The left half of an aircraft's tailplane plugs onto the fuselage, and this end piece joins its 1 mm skins, which begin 10 mm outboard, to the fuselage's stub. Measured forward from the elevator's hinge line at the root face, a 12 mm spar tube passes through at 71 mm and a fixed 8 mm pin enters by 16 mm at 96 mm; a 5 mm elevator rod turns on the hinge line itself. The section is 167 mm long and 19 mm thick, the half lifts about 60 N, and it must come off with one M4 screw from below, which enters a cross thread in the pin 5 mm from the face, once the M3 set screw that holds the rod in its servo's coupling is loosened.

Three bores have to line up with the fuselage inside an aerofoil outline, so I sinter the piece from PA12. The outline and the bores then come from one build, and only the bores and the tongue are masked from paint: adhesive on a painted tongue would hold no better than the paint.

A collar of 10 mm continues the tailplane's outer surface. Beyond it a tongue reaches 12 mm between the skins, set in by their thickness plus 0.1 mm for adhesive.

The spar slides in a 12.2 mm bore and carries the bending. The pin's bore, 8.2 mm, sets the incidence. Both have chamfered mouths, because the half is pushed on blind. The M4 screw passes through the collar into the pin, so the spar isn't pierced where it bends; its head sits in an 8 mm counterbore.

The rod turns directly in a 5.25 mm bore. Three blind holes of 10 mm lighten the middle and leave 2 mm at the root face.

The model, in CadQuery:

```python
"""Left tail root."""

import cadquery as cq

ROD_D = 5
FLAP, FLAP_R, WEDGE, SKIN, SKIN_END, SPAR_FACE, GLUE = 48, 5.5, 0.102, 1, -4, -14, 0.1  # control surfaces
PIN_8 = 8
TAIL_COLLAR = 10
TAIL_L = 500
TAIL = [(0, 119, 9.5, 9.5), (TAIL_L, 105, 8.5, 8.5)]
TAIL_SPAR_D = 12
TAIL_SPAR_X = -71
TAIL_PIN_X = -96
TAIL_SCREW_Z = -6.3
LEAD_IN = 0.5


def between(rows, at):
    """The row at this station, on straight lines between the two given rows."""
    t = (at - rows[0][0]) / (rows[1][0] - rows[0][0])
    return [a + t * (b - a) for a, b in zip(*rows)]


def flank(rows, y, face, inset=0.0):
    """Control points (x, z) of the upper (1) or lower (-1) flank at y, from the leading edge to the skin's end."""
    _, reach, up, down = between(rows, y)
    high = up if face > 0 else down
    aft = [(x, FLAP_R - WEDGE * x) for x in (-0.5 * reach, -0.2 * reach, SKIN_END)]
    crest = (32 * high - 2.75 * high - 10 * aft[0][1] - 5 * aft[1][1] - aft[2][1]) / 10
    points = [
        (inset - reach, 0),
        (inset - reach, 0.55 * high - 0.5 * inset),
        (0.2 * inset - 0.86 * reach, crest - 1.15 * inset),
        *((x, z - inset) for x, z in aft),
    ]
    return [(x, face * z) for x, z in points]


def foil(rows, y, inset=0.0):
    """The section at a distance y from the root face: whole, or with an inset the room inside the skins."""
    top, low = (flank(rows, y, face, inset) for face in (1, -1))
    section = cq.Workplane("XZ", origin=(0, -y, 0)).bezier(top)
    if not inset:
        edge = FLAP_R - FLAP * WEDGE
        section = section.lineTo(FLAP, edge).lineTo(FLAP, -edge)
    return section.lineTo(*low[-1]).bezier(low[::-1]).wire().val()


def panel(rows, y0, y1, inset=0.0):
    return cq.Workplane(obj=cq.Solid.makeLoft([foil(rows, y, inset) for y in (y0, y1)]))


PLUG_L = 12


def plug(rows, y0, y1):
    """The tongue of a root, which is bonded between the skins."""
    front = SPAR_FACE - 0.6
    spar_room = cq.Workplane("XY").box(-front, 3 * y1, 40, centered=(False, True, True)).translate((front, 0, 0))
    return panel(rows, y0, y1, SKIN + GLUE).cut(spar_room)


def bores(points, d, length, start=0):
    """Round tools that run outboard from the root face, or from start behind it."""
    return cq.Workplane("XZ", origin=(0, -start, 0)).pushPoints(points).circle(d / 2).extrude(length)


def screw_hole(z, d):
    """A round tool that runs down from z through the middle of the collar, at the incidence pin."""
    return cq.Workplane("XY", origin=(TAIL_PIN_X, -TAIL_COLLAR / 2, z)).circle(d / 2).extrude(-20)


def make_left_tail_root():
    end = TAIL_COLLAR + PLUG_L
    return (
        panel(TAIL, 0, TAIL_COLLAR)
        .union(plug(TAIL, TAIL_COLLAR - 1, end))
        .cut(bores([(TAIL_SPAR_X, 0)], TAIL_SPAR_D + 0.2, end))
        .cut(bores([(TAIL_PIN_X, 0)], PIN_8 + 2 * GLUE, end))
        # lead-ins of the spar and the incidence pin
        .faces(">Y").edges("%CIRCLE").chamfer(LEAD_IN)
        .cut(bores([(x, 0) for x in (-54, -41, -28)], 10, end, start=2))
        .cut(bores([(0, 0)], ROD_D + 0.25, TAIL_COLLAR))
        # the screw that holds the root on the pin, and its seat
        .cut(screw_hole(0, 4.5))
        .cut(screw_hole(TAIL_SCREW_Z, 8))
    )


result = make_left_tail_root()
```
